A slim servo lies in the fin of a survey drone. The fin is also a landing foot, so grass and rain reach it. The cover closes the opening on the starboard side and clamps the servo.

Datum: hinge axis at the level of the rudder's horn; x up, y aft, z to starboard from the fin's middle plane.
- Servo case: x 5 to 40, y -88 to -58, faces at z ±5.
- Lugs at x 12, y -92.5 and -53.5, 2 mm thick, centred on z 0. M2 x 12 countersunk screws pass through cover and lugs into threads behind.
- The fin's surface is about z 8 over the servo and falls toward the nose.
- Opening in the fin: 53.6 x 52.6 mm, corner radius 4.3, centred at x 17.5, y -73.
- A servo arm, 2.5 thick and 19 long, swings 30 degrees each way about y -80 in the plane x 0, and stands out through the cover.
- Peak servo torque 1.0 N m.
- 120 a year.

Flush with a fin that curves both ways, and only about 3 mm from the servo's case, the cover has to be a thin shaped shell. Sintered PA12 gives that without a tool, with the clamping features in the same piece.

The outline is 53 x 52 mm, which leaves a 0.3 mm seam. The shell is 1.2 mm thick. Behind each screw a 7.5 mm post reaches down to the lug, so the screws clamp the servo and do not bend the shell. The peak torque puts 1.0 / 0.039 = 26 N on each. Two ribs, 1.2 mm wide and 23 mm apart, bear on the case and stop it rocking.

The screw heads have to be sunk, so that grass does not catch on them. Over the front screw the fin's surface is at z 7.37 and falls toward nose and foot, to 7.17 at the head's edge. A head at z 7.4 would stand about 0.2 mm proud there, and one at 7.1 would be sunk by only 0.07 mm, less than sintering scatters. So both heads lie at z 6.9, and even the front one is sunk by over 0.2 mm all round. The screws' tips come to z -5.1, 0.7 mm short of the bottom of their holes in the fin. The arm passes a slot of 4.5 x 24 mm, with 1 mm free on each side of it and length for the whole swing.

The model, in CadQuery:

```python
"""Rudder servo cover, in its place on the drone: X to port, Y aft from the nose, Z up from the feet.

The brief's datum lies at X 0, Y 1108, Z 48. The cover is shaped with the fin lying flat and the servo's opening facing down,
so that z there is the brief's with its sign changed; then it is stood up and mirrored to starboard.
"""

import math
import cadquery as cq

NYLON_WALL = 1.2
FIN_ROWS = [(2, 1034, 1182, 23), (7, 1035, 1175, 18), (14, 1031, 1169, 12), (55, 985, 1168, 15), (90, 953, 1168, 18), (108, 937, 1170, 23), (118, 926, 1176, 33), (130, 920, 1184, 48)]  # by z
RUDDER_HINGE = (48, 1108)
LINK = 80
SERVO_X = 5
SERVO = (35, 30, 10)
SERVO_LUG_X = 12
SERVO_LUG_Y = (-92.5, -53.5)
SERVO_HEAD_Z = -6.9  # sunk all round, even at the front screw, where the surface falls to 7.17
COVER_AT = (17.5, -73)
COVER = (53, 52, 4)


def solve(function, low, high):
    """Where a function changes sign between low and high."""
    rising = function(high) > 0
    for _ in range(22):
        middle = (low + high) / 2
        low, high = (low, middle) if (function(middle) > 0) == rising else (middle, high)
    return (low + high) / 2


def loop(*runs):
    """A closed outline through runs of points: a spline through each run, and lines between them."""
    edges = []
    for run, following in zip(runs, runs[1:] + runs[:1]):
        edges.append(cq.Edge.makeSpline(run, parameters=list(range(len(run)))))
        if (following[0] - run[-1]).Length > 1e-5:
            edges.append(cq.Edge.makeLine(run[-1], following[0]))
    return cq.Wire.assembleEdges(edges)


class Foil:
    """An aerofoil along X. Rows: station, leading edge, trailing edge, thickness.
    edge: half the trailing edge. point(station, u) runs round a section as u goes from -1 to 1."""

    def __init__(self, rows, edge=0.6, density=2.5):
        self.rows, self.edge, self.density = rows, edge, density
        self.knots = [r[0] for r in rows]
        rates = [[(v - u) / (b[0] - a[0]) for u, v in zip(a[1:], b[1:])] for a, b in zip(rows, rows[1:])]
        self.slopes = [rates[0], *([2 * p * q / (p + q) if p * q > 0 else 0 for p, q in zip(a, b)] for a, b in zip(rates, rates[1:])), rates[-1]]

    def row(self, station):
        """The sizes at a station, on curves that pass through the rows and never overshoot them."""
        k = sum(knot <= station for knot in self.knots[1:-1])
        h = self.knots[k + 1] - self.knots[k]
        t = (station - self.knots[k]) / h
        return [(1 + 2 * t) * (1 - t) ** 2 * a + t * (1 - t) ** 2 * h * p + t * t * (3 - 2 * t) * b + t * t * (t - 1) * h * q
                for a, b, p, q in zip(self.rows[k][1:], self.rows[k + 1][1:], self.slopes[k], self.slopes[k + 1])]

    def stations(self, start, end):
        """Stations for a loft: so many to a row, and closer toward its ends."""
        count = round(self.density * len(self.rows) * (end - start) / (self.knots[-1] - self.knots[0]))
        extra = (0.3, 0.6, 1.5)
        return [start + (end - start) * k / count for k in sorted([*range(count + 1), *extra, *(count - k for k in extra)])]

    def point(self, station, u):
        lead, trail, thick = self.row(station)
        s = u * u
        half = 5 * thick * (0.2969 * abs(u) - 0.126 * s - 0.3516 * s**2 + 0.2843 * s**3 - 0.1036 * s**4) + self.edge * s  # NACA four-digit
        return cq.Vector(station, lead + (trail - lead) * s, math.copysign(half, u))

    def normal(self, station, u):
        across = self.point(station, u + 1e-3) - self.point(station, u - 1e-3)
        return (self.point(station + 0.05, u) - self.point(station - 0.05, u)).cross(across).normalized()

    def inner(self, station, u, inset):
        """The point of that section which lies `inset` under the surface."""
        if not inset:
            return self.point(station, u)
        normal = self.normal(station, u)
        flat = cq.Vector(0, normal.y, normal.z)
        return self.point(station, u) - flat * (inset / flat.dot(flat))

    def flank(self, station, start, end, inset=0):
        return [self.inner(station, start + (end - start) * k / 16, inset) for k in range(17)]

    def section(self, station, inset=0):
        def room(u):
            return self.inner(station, u, inset).z - self.inner(station, -u, inset).z - 1.6

        nose, tail = (solve(room, 0, 0.5), solve(room, 0.5, 1)) if inset > 0 else (0, 1)
        return loop(self.flank(station, nose, tail, inset), self.flank(station, -tail, -nose, inset))

    def solid(self, start, end, inset=0):
        return cq.Workplane(obj=cq.Solid.makeLoft([self.section(s, inset) for s in self.stations(start, end)]))


FLAT_FIN = Foil(FIN_ROWS)  # the fin laid on its side
LUGS = [(SERVO_LUG_X, y) for y in SERVO_LUG_Y]


def hinge_plane(z):
    """A level workplane with its origin on the rudder's hinge."""
    return cq.Workplane("XY", origin=(*RUDDER_HINGE, z))


def pins(d, start, end):
    """Cylinders at the servo's lugs."""
    return hinge_plane(start).pushPoints(LUGS).circle(d / 2).extrude(end - start)


def prism(x, y, width, length, radius, start, end):
    """A rounded rectangle, drawn out along Z."""
    return hinge_plane(start).center(x, y).rect(width, length).extrude(end - start).edges("|Z").fillet(radius)


def countersink(x, y, d, length):
    """Room for a countersunk screw (ISO 10642) whose head lies at a place."""
    return (
        cq.Workplane("XZ", origin=(RUDDER_HINGE[0] + x, RUDDER_HINGE[1] + y, SERVO_HEAD_Z))
        .polyline([(0, -6), (1.14 * d, -6), (1.14 * d, -0.02 * d), (0.56 * d, 0.56 * d), (0.56 * d, length), (0, length)])
        .close()
        .revolve(360, (0, 0, 0), (0, 1, 0))
    )


def servo_cover(foil, start, end):
    """Flush with the side of the fin that faces down while it lies flat. Its two screws clamp the servo's lugs, and its ribs the case."""
    ribs = (
        hinge_plane(-20)
        .pushPoints([(x, sum(SERVO_LUG_Y) / 2) for x in (SERVO_LUG_X, SERVO_X + SERVO[0] - 5)])
        .rect(1.2, SERVO_LUG_Y[1] - SERVO_LUG_Y[0])
        .extrude(20 - SERVO[2] / 2)
        .union(pins(7.5, -20, -1))
    )
    window = prism(*COVER_AT, *COVER, -20, -2).union(pins(7.5, -3, -1))
    cover = (
        foil.solid(start, end)
        .intersect(window)
        .cut(foil.solid(start + 1, end - 1, NYLON_WALL).cut(ribs))
        .cut(prism(0, -LINK, 4.5, 24, 2, -20, 0))  # slot for the arm
    )
    for x, y in LUGS:
        cover = cover.cut(countersink(x, y, 2, 8))
    return cover


result = servo_cover(FLAT_FIN, 30, 100).rotate((0, 0, 0), (0, 1, 0), -90).mirror("YZ")
```
